This control panel closes the sloping front of a laboratory rocker. Measure from the point on its face midway across and 31.5 mm down from the slope's top edge: x across, y up the 32 degree slope, depth square to it.

- Housing: 240 mm wide, its slope parallel and 13.9 mm down. Opening 200 mm wide, y -29 to 30.5. Screw holes at x ±106, y -19 and 26.
- Board with display: 182 x 51 mm, centred at x -7, top face 17.5 mm down, holes at (±72, ±21.5).
- Flat 1 mm films: window 53 x 30 mm at x -65.5; two 13 mm square keys, each standing on a corner, at x ±14, with 8 mm springs touching their backs; badge 28 x 10 mm at (100.5, -18.5).
- Knob at x 66: 31 mm skirt ending level with the datum, 9 mm hub, hollow between. It presses in 0.5 mm at 5 N and turns an encoder on the board.

Expect spills, ethanol, bleach and 4 to 60 °C; 3,000 a year.

The panel has to line up its openings with the parts behind them and shed spills. I mould it in PC-ABS with 2.5 mm walls, because films bond to it.

The board screws to four posts on the fascia itself, so display, springs and encoder don't depend on the housing for their position. Four more posts land on the housing's slope. All are cored to within 1.8 mm of the face, since a solid post would leave a sink mark.

The face bows across at 1250 mm radius. At the knob's inner edge it has dropped 1.0 mm, which leaves room for the 0.5 mm press. The flat window needs a 1.3 mm rebate, because the face falls 0.28 mm toward its ends. Its 49 x 26 mm opening leaves a 2 mm ledge for glue. The 9 mm key holes clear the springs by 0.5 mm.

A 14 mm collar rises inside the knob and keeps drips off the encoder.

The part in CadQuery (millimetres):

```python
"""Fascia."""

from math import cos, degrees, radians, tan
import cadquery as cq

WALL = 2.5
HALF_W = 120
REAR = 116
FRONT = -198
BOW = 9
CORNER = 5
DECK = 84
STEP = 79
SEAM_Z, SEAM_SLOPE = 46, 3.4  # the seam falls toward the nose
SEAM = cq.Location((0, 0, SEAM_Z), (1, 0, 0), SEAM_SLOPE)
LEAN = 5  # of the upper walls
NOSE = [(-111, DECK), (-114, STEP), (-128.5, STEP), (-184, 44.3), (-204, 40.5)]  # y, z
WEEP = (6, 0.6)
SMALL = (2.9, 2.4, 5.8)
SLOPE, PANEL_FOOT, CONTROLS = 32, 52, 37.5
PANEL = cq.Location((0, FRONT, PANEL_FOOT), (1, 0, 0), SLOPE) * cq.Location((0, CONTROLS, 0))
CROWN_R = 1250
CREST_Y, BROW_Z, BROW_Y, FASCIA_BACK = -139.5, 85, (-130.5, -124), 44
WINDOW_X, WINDOW, LEDGE = -65.5, (53, 30), 2
KEYS_X, KEY, KEY_HOLE = (-14, 14), 13, 9
BADGE_AT, BADGE = (100.5, -18.5), (28, 10)
REBATE = 1.3
BADGE_SEAT = 0.4
FILM_R = 1.5
FILM_PLAY = 0.15
KNOB_X = 66
KNOB_HOLE, KNOB_COLLAR = 11, (14, 4)  # rises inside the knob and keeps drips from the encoder
PANEL_BOARD_TOP = -17.5
PANEL_POSTS = [(x, y) for x in (-72, 72) for y in (-21.5, 21.5)]
FASCIA_POSTS = [(x, y) for x in (-106, 106) for y in (-19, 26)]
FASCIA_SEAT = (PANEL.inverse * cq.Location((0, *NOSE[2]))).toTuple()[0][2]


def across(y):
    """Workplane with x to the right and z up, at that y; it faces the front."""
    return cq.Workplane("XZ", origin=(0, y, 0))


def post(at, d, tip, root, draft=0.6):
    """A round boss that is d across at its tip and widens toward its root."""
    height = abs(root - tip)
    return cq.Solid.makeCone(
        d / 2,
        d / 2 + height * tan(radians(draft)),
        height,
        cq.Vector(*at, tip),
        cq.Vector(0, 0, 1 if root > tip else -1),
    )


def plan(inset, radius):
    """The housing seen from above, with its bowed front."""
    x, rear, front = HALF_W - inset, REAR - inset, FRONT + BOW + inset
    outline = (
        cq.Workplane("XY")
        .moveTo(x, front)
        .lineTo(x, rear)
        .lineTo(-x, rear)
        .lineTo(-x, front)
        .threePointArc((0, front - BOW), (x, front))
        .close()
        .val()
    )
    return outline.fillet2D(radius, outline.Vertices())


def hull(inset, low=0, high=60):
    """The leaning walls of the upper housing and fascia, between two heights over the seam."""
    rims = [
        plan(inset + h * tan(radians(LEAN)), CORNER - inset).moved(SEAM * cq.Location((0, 0, h)))
        for h in (low, high)
    ]
    return cq.Workplane(obj=cq.Solid.makeLoft(rims, True))


def side_view():
    """All that lies under the deck, the step and the sloping nose."""
    points = [(300, -100), (300, DECK), *NOSE, (-300, NOSE[-1][1]), (-300, -100)]
    return cq.Workplane("YZ").polyline(points).close().extrude(200, both=True)


def crown(inset):
    """All that lies under the fascia's bowed face, crest and brow."""
    drop = inset / cos(radians(SLOPE))
    sag = (HALF_W + 5) ** 2 / (2 * CROWN_R * cos(radians(SLOPE)))
    rows = [(y, PANEL_FOOT + (y - FRONT) * tan(radians(SLOPE)) - drop, sag) for y in (FRONT - 3, CREST_Y)]
    back = BROW_Y[1] - 0.4 * inset
    rows += [(BROW_Y[0], BROW_Z - inset, 0), (back, BROW_Z - inset, 0), (back + 8, BROW_Z - inset - 8, 0)]
    sections = []
    for y, z, fall in rows:
        left, right = (-HALF_W - 5, z - fall), (HALF_W + 5, z - fall)
        section = across(y).moveTo(*left).lineTo(left[0], 0).lineTo(right[0], 0).lineTo(*right)
        if fall:
            section = section.threePointArc((0, z), left)
        sections.append(section.close().val())
    return cq.Workplane(obj=cq.Solid.makeLoft(sections, True))


def on_face(x, y=0):
    """The place on the fascia's bowed face, square to it."""
    return cq.Location((0, y, -CROWN_R), (0, 1, 0), degrees(x / CROWN_R)) * cq.Location((0, 0, CROWN_R))


WINDOW_SEAT = on_face(WINDOW_X) * cq.Location((0, 0, -REBATE))
KEY_SEATS = [cq.Location((x, 0, -REBATE), (0, 0, 1), 45) for x in KEYS_X]
BADGE_PLACE = on_face(*BADGE_AT) * cq.Location((0, 0, -BADGE_SEAT))


def weep():
    notch = cq.Workplane("XY").box(WEEP[0], 10, 10).translate((0, FRONT, NOSE[-1][1]))
    return side_view().translate((0, 0, WEEP[1])).intersect(notch)


def film_recess(seat, w, h):
    """Room for a film on its seat, open straight upward."""
    outline = cq.Workplane("XY").rect(w + 2 * FILM_PLAY, h + 2 * FILM_PLAY).val()
    outline = outline.fillet2D(FILM_R + FILM_PLAY, outline.Vertices())
    return cq.Solid.extrudeLinear(cq.Face.makeFromWires(outline.moved(seat)), cq.Vector(0, 0, 3))


skin = hull(0).intersect(crown(0))
walls = skin.faces().filter(lambda f: abs(f.normalAt().z) < 0.3).edges().vals()
tops = skin.faces().filter(lambda f: f.normalAt().z > 0.3).edges().vals()
skin = skin.newObject([e for e in tops if any(e.isSame(w) for w in walls)]).fillet(0.8)
skin = skin.cut(hull(WALL).intersect(crown(WALL))).cut(side_view()).cut(weep())

fascia = cq.Workplane(obj=skin.val().moved(PANEL.inverse))
fascia = fascia.cut(across(FASCIA_BACK).rect(400, 400).extrude(-100))  # a land on the back edge
for places, tip in ((PANEL_POSTS, PANEL_BOARD_TOP), (FASCIA_POSTS, FASCIA_SEAT)):
    for at in places:
        root = on_face(*at).toTuple()[0][2] - 1.8
        fascia = fascia.union(cq.Workplane(obj=post(at, SMALL[2], tip, root)))
        fascia = fascia.cut(cq.Workplane(obj=post(at, SMALL[1] + 0.05, tip, root, -0.55)))
fascia = fascia.union(cq.Workplane(obj=post((KNOB_X, 0), *KNOB_COLLAR, -3, 1)))
fascia = fascia.cut(cq.Workplane(obj=post((KNOB_X, 0), KNOB_HOLE, -5, KNOB_COLLAR[1])))
for seat, (w, h) in ((WINDOW_SEAT, WINDOW), (BADGE_PLACE, BADGE), *[(seat, (KEY, KEY)) for seat in KEY_SEATS]):
    fascia = fascia.cut(cq.Workplane(obj=film_recess(seat, w, h)))
fascia = fascia.cut(
    cq.Workplane("XY", origin=(WINDOW_X, 0, 0))
    .rect(WINDOW[0] - 2 * LEDGE, WINDOW[1] - 2 * LEDGE)
    .extrude(-8)
    .edges("|Z")
    .fillet(1)
)
fascia = fascia.cut(
    cq.Workplane("XY").pushPoints([(x, 0) for x in KEYS_X]).circle(KEY_HOLE / 2).extrude(-8)
)

result = fascia
```
